- Top tail fin of an underwater vehicle; holds a thruster, a mast fairing and their cables. Three a year.
- Datum: last frame ring's mid-plane (x = 0) and hull axis (r).
- Root: forks with 6.6 mm slots. M5 at x = 0, r = 89 and 105; x = 116, r = 115; x = 405, r = 50. Slot floors at r = 80, 80 and 22. The slot at x = 0 is closed at r = 114.5, so the fin enters it endways.
- Thruster: 80 mm diameter, nose at x = 317, r = 220, axis falling 15° aft. Two 42 mm lugs grip the fin with M4 screws 48.3 off that axis: 74 and 88 behind the nose inboard, 100 and 114 outboard.
- Its 6 mm lead leaves inboard, 49 behind the nose. Its propeller, 180 mm across, has its hub from 221 behind the nose.
- Fairing: underside at r = 326; slot 6.95 wide, x = 344 to 504, up to r = 433; M5 at x = 372 and 488, r = 421.
- Cable channel on the leading edge, which rises at 50° through x = 128, r = 184.6. M3 holes 6.5 behind it, 32 and 150 up.
- Root strips on both sides, just outside the hull: M3 at x = 168.8, r = 183.4 and x = 203.2, r = 172.9.
- Thrust 109 N at the peak torque of 2 N·m, 71 N at the rated 1.3 N·m; sea water.

Every neighbour grips or slots over a flat plate, so the fin is one laser-cut outline in 6.35 mm 5052, a grade that stands sea water well. The forks then have 0.25 mm of play. Anodising follows the cut.

The thruster sits in a bay with 1 mm round it, open aft, and the lugs bridge that gap. If one lug took the whole 2 N·m over its 42 mm, the plate would bend at 2,000/(42 × 6.35²/6) = 7 MPa.

An 8 mm slot runs inboard from the bay and ends in a 42 mm opening where the lead turns into the hull. The 6 mm lead lies within the plate's thickness, so thin covers can close both sides; their M3 holes are drilled after the cut.

Two ears rise into the fairing to r = 432, 1 mm short of its slot. Between them the edge dips to r = 345, which leaves room for leads inside the fairing.

CAD program (FreeCAD, mm):

```python
"""Upper fin."""

from math import cos, radians, sin, sqrt, tan

import FreeCAD as App
import Part
from FreeCAD import Vector

HULL_R = 225
TAPER_X = 2060
TAPER_R = 1300
CONE_ANGLE = 19.5
CONE_X = TAPER_X + TAPER_R * sin(radians(CONE_ANGLE))
BAY_PITCH = 531
RING_X = (267, *(653 + BAY_PITCH * k for k in range(4)))
FIN_T = 6.35
FIN_ROOT, FIN_AFT_ROOT, TONGUE_TOP, TONGUE_X = 80, 22, 114, 2228
EAR_SCREWS = (89, 105)
FORMERS = {"fore": (2362, 102, FIN_ROOT, 102, 130, 115), "aft": (2651, 51, FIN_AFT_ROOT, 42, 58, 50)}  # station, flats, slot, notch, tip, screw
UPPER_FOOT, UPPER_SWEEP, FIN_CAP_Z = (2364, 193), 50, 326
DUCT_ROOM = 13
DUCT_SCREWS, DUCT_SCREW_IN = (32, 150), 19.5
ROOT_LIFT = 7.5
ROOT_SCREW = 18
UPRIGHT_ROOT = (2432, 17)
FIN_CAP_SCREWS = (2618, 2734)
FIN_CAP_SCREW_Z = 421
POD_X, POD_OFF, POD_TILT, POD_R = 2563, 220, 15, 40
TRAILING_S, CABLE_S = 164, 49
NECK_S = 40
POD_L = 280
LUG_SEAT = 38.3
LUGS = ((0, 81), (180, 107))  # side of the pod, station
LUG_CROSS = 7
LUG_CROSS_H = 10
CLIP_SCREWS = ((34, -66), (128, -70))
CLEAR = {3: 3.4, 4: 4.5, 5: 5.5, 6: 6.6, 8: 9, 10: 11, 12: 13}
BOTH = (-1, 1)


def hull_radius(x):
    bend = min(max(x, TAPER_X), CONE_X) - TAPER_X
    return HULL_R - TAPER_R + sqrt(TAPER_R**2 - bend**2) - max(x - CONE_X, 0) * tan(radians(CONE_ANGLE))


def by_pod(s, off):
    """Station and radius of a point s along a stern pod and off outward from its axis."""
    c, n = cos(radians(POD_TILT)), sin(radians(POD_TILT))
    return (POD_X + s * c + off * n, POD_OFF - s * n + off * c)


def by_duct(s, back):
    """Station and radius of a point s up the cable channel's front and back behind it; the plate's edge lies DUCT_ROOM behind that front."""
    c, n = cos(radians(UPPER_SWEEP)), sin(radians(UPPER_SWEEP))
    return (UPPER_FOOT[0] + s * c + back * n, UPPER_FOOT[1] + s * n - back * c)


def duct_rise(z, back):
    return (z - by_duct(0, back)[1]) / sin(radians(UPPER_SWEEP))


def bore(points, d):
    """Plain holes through the plate, one at each point."""
    return [Part.makeCylinder(d / 2, 2 * FIN_T, Vector(p.x, p.y, -FIN_T)) for p in points]


def lug_crossings():
    """Along and outward from a pod's axis, where its lugs' screws cross the fin."""
    return [(s + i * LUG_CROSS, (LUG_SEAT + LUG_CROSS_H) * (1 if side else -1)) for side, s in LUGS for i in BOTH]


def pod_cuts():
    """The pod bay and the cable way, drawn along the pod's axis and then tilted into place."""
    bay, end = POD_R + 1, NECK_S + POD_L
    low, high = Vector(NECK_S, -bay, -FIN_T), Vector(NECK_S, bay, -FIN_T)
    low_end, high_end = Vector(end, -bay, -FIN_T), Vector(end, bay, -FIN_T)
    outline = Part.Wire([
        Part.LineSegment(low_end, low).toShape(),
        Part.Arc(low, Vector(NECK_S - bay, 0, -FIN_T), high).toShape(),
        Part.LineSegment(high, high_end).toShape(),
        Part.LineSegment(high_end, low_end).toShape(),
    ])
    cuts = [
        Part.Face(outline).extrude(Vector(0, 0, 2 * FIN_T)),
        Part.makeBox(8, 110, 2 * FIN_T, Vector(CABLE_S - 4, -90 - 55, -FIN_T)),
        Part.makeCylinder(21, 2 * FIN_T, Vector(CABLE_S - 12, -152, -FIN_T)),
    ]
    place = App.Placement(Vector(POD_X - RING_X[4], POD_OFF, 0), App.Rotation(Vector(0, 0, 1), -POD_TILT))
    return [c.transformed(place.toMatrix()) for c in cuts]


def fin(outer, strip):
    """The part that all fins share: root, pod bay and cable way; outer runs from the leading edge's foot round to the pod."""
    root = FIN_AFT_ROOT + 0.2
    heel = (root - by_pod(TRAILING_S, 0)[1]) / cos(radians(POD_TILT))
    inner = [by_pod(TRAILING_S, heel), (2520, root), (2400, FIN_ROOT + 0.2), (TONGUE_X, FIN_ROOT + 0.2), (TONGUE_X, TONGUE_TOP)]
    points = [Vector(x - RING_X[4], r, -FIN_T / 2) for x, r in outer + inner]
    plate = Part.Face(Part.makePolygon(points + points[:1])).extrude(Vector(0, 0, FIN_T))
    cuts = pod_cuts()
    cuts += fin_holes([(RING_X[4], r) for r in EAR_SCREWS] + [(f[0], f[5]) for f in FORMERS.values()], 5)
    cuts += fin_holes([by_pod(*p) for p in lug_crossings()], 4)
    cuts += fin_holes([by_pod(*p) for p in CLIP_SCREWS], 3)
    cuts += bore([root_place(*strip).multVec(Vector(i * ROOT_SCREW, 0, 0)) for i in BOTH], CLEAR[3])
    return plate.cut(cuts)


def fin_holes(points, size):
    return bore([Vector(x - RING_X[4], r, 0) for x, r in points], CLEAR[size])


def root_place(x, slope):
    return App.Placement(Vector(x - RING_X[4], hull_radius(x) + ROOT_LIFT, 0), App.Rotation(Vector(0, 0, 1), -slope))


edge = [by_duct(duct_rise(z, DUCT_ROOM), DUCT_ROOM) for z in (TONGUE_TOP, FIN_CAP_Z)]
fore, aft = FIN_CAP_SCREWS
top = FIN_CAP_SCREW_Z + 11
ears = [(fore - 26, FIN_CAP_Z), (fore - 11, top), (fore + 11, top), (fore + 26, 345), (aft - 26, 345), (aft - 9, top), (aft + 11, top), (aft + 15, FIN_CAP_Z)]
corner = by_pod(TRAILING_S, (FIN_CAP_Z - by_pod(TRAILING_S, 0)[1]) / cos(radians(POD_TILT)))
plate = fin([*edge, *ears, corner], UPRIGHT_ROOT)
holes = fin_holes([(x, FIN_CAP_SCREW_Z) for x in FIN_CAP_SCREWS], 5)
holes += fin_holes([by_duct(s, DUCT_SCREW_IN) for s in DUCT_SCREWS], 3)

result = plate.cut(holes).removeSplitter()
Part.show(result)
```
